Under a machine operator's desk hangs a folded sheet tray for cables and switches. Both its ends need closing, preferably with one part.

Datum: the tray's upper front edge, as (back, down) in mm.
- The tray's outside runs through (0, 0), (7, 28), (23, 43), (32, 91), (245, 91) and (245, 0). Its two lower bends are rounded to 4 mm outside. The desk top closes it above. The ends are welded to both.
- One end carries an emergency stop, 40 mm across. The other has a rotary switch with a 66 mm knob. Both have 22 mm necks and reach up to 45 mm inside.
- Keyboard and mouse leads pass through near the front, with their moulded USB plugs of up to 16 x 8 mm.
- An operator may strike the stop hard.
- 240 a year.

Both switches have the same 22 mm neck, so one blank can serve either end. It is cut to the tray's outer outline, with its straight edges flush for the weld. Its two lower corners are rounded to 4 mm, as the tray's bends are. Sharp corners would stand 1.2 and 1.7 mm proud of them.

The 22.3 mm hole is at (130, 46), midway down. The 66 mm knob then stays within the 91 mm height, with 12 mm or more above and below. One 20 mm hole at (44, 72) serves both leads. Their plugs measure 17.9 mm across their corners, so a 13 mm hole would pass only the bare leads. Both plugs go through it in turn: beside the second, 8 mm is left for the first one's lead. 5 mm of sheet is left in front of the hole.

DC01 sheet, 2 mm thick, suits laser cutting, welding and paint. It is welded round its edge and so braced close to the button, which lets flat sheet take a blow without a fold. The piece has no bends and no left or right hand, and the laser makes it in one pass.

The part in build123d (millimetres):

```python
"""Tray end. The tray's upper front edge lies at y = -1480, z = 894; y runs back, z up and x through the sheet."""

import math
from functools import cache
from build123d import *

DESK_Z = 900
DESK_UNDER = DESK_Z - 6
X, Y, Z = Vector(1, 0, 0), Vector(0, 1, 0), Vector(0, 0, 1)
ADD = Mode.ADD
CUT = Mode.SUBTRACT


def facing(at, way, x_dir=None):
    """A place at a point, with its z along way."""
    way = Vector(way).normalized()
    return Location(Plane(origin=Vector(at), x_dir=x_dir or (X if abs(way.X) < 0.9 else Y).cross(way).cross(-way), z_dir=way))


def outline(corners):
    """The face within corners (u, v) or (u, v, radius)."""
    points, bends = [Vector(c[0], c[1]) for c in corners], []
    for k, corner in enumerate(corners):
        p, r = points[k], corner[2] if len(corner) > 2 else 0
        a, b = (points[k - 1] - p).normalized(), (points[(k + 1) % len(points)] - p).normalized()
        half = math.radians(a.get_angle(b)) / 2
        bends.append([p + a * (r / math.tan(half)), p + (a + b).normalized() * (r / math.sin(half) - r), p + b * (r / math.tan(half))] if r else [p])
    edges = []
    for bend, after in zip(bends, bends[1:] + bends[:1]):
        if len(bend) == 3:
            edges.append(Edge.make_three_point_arc(*bend))
        if (after[0] - bend[-1]).length > 1e-5:
            edges.append(Edge.make_line(bend[-1], after[0]))
    return Face(Wire(edges))


def slab(view, span, corners, mode=ADD):
    """Extrudes an outline (or a face) drawn in the view "xy", "xz" or "yz" over a span of the third axis."""
    plane, way = {"xy": (Plane.XY, Z), "xz": (Plane.XZ, Y), "yz": (Plane.YZ, X)}[view]
    low, high = sorted(span)
    face = outline(corners) if isinstance(corners, list) else corners
    extrude(Pos(way * low) * (plane * face), amount=high - low, dir=way, mode=mode)


def rod(at, way, d, length, mode=ADD):
    """Cylinders, or round holes, from a point or from each of a list of points."""
    with Locations(*[facing(p, way) for p in (at if isinstance(at, list) else [at])]):
        Cylinder(d / 2, length, align=(Align.CENTER, Align.CENTER, Align.MIN), mode=mode)


TRAY_LINE = [(-1480, DESK_UNDER), (-1473, 866), (-1457, 851), (-1448, 803), (-1235, 803), (-1235, DESK_UNDER)]
TRAY_KNOB = (-1350, 848)
TRAY_BEND = 4  # outside radius of the tray's two lower bends


@cache
def make_tray_end():
    with BuildPart() as end:
        slab("yz", (0, 2), TRAY_LINE[:3] + [(*p, TRAY_BEND) for p in TRAY_LINE[3:5]] + TRAY_LINE[5:])
        rod((0, *TRAY_KNOB), X, 22.3, 2, CUT)
        rod((0, -1436, 822), X, 20, 2, CUT)  # for the leads of keyboard and mouse, with their plugs
    return end.part


result = make_tray_end()
```
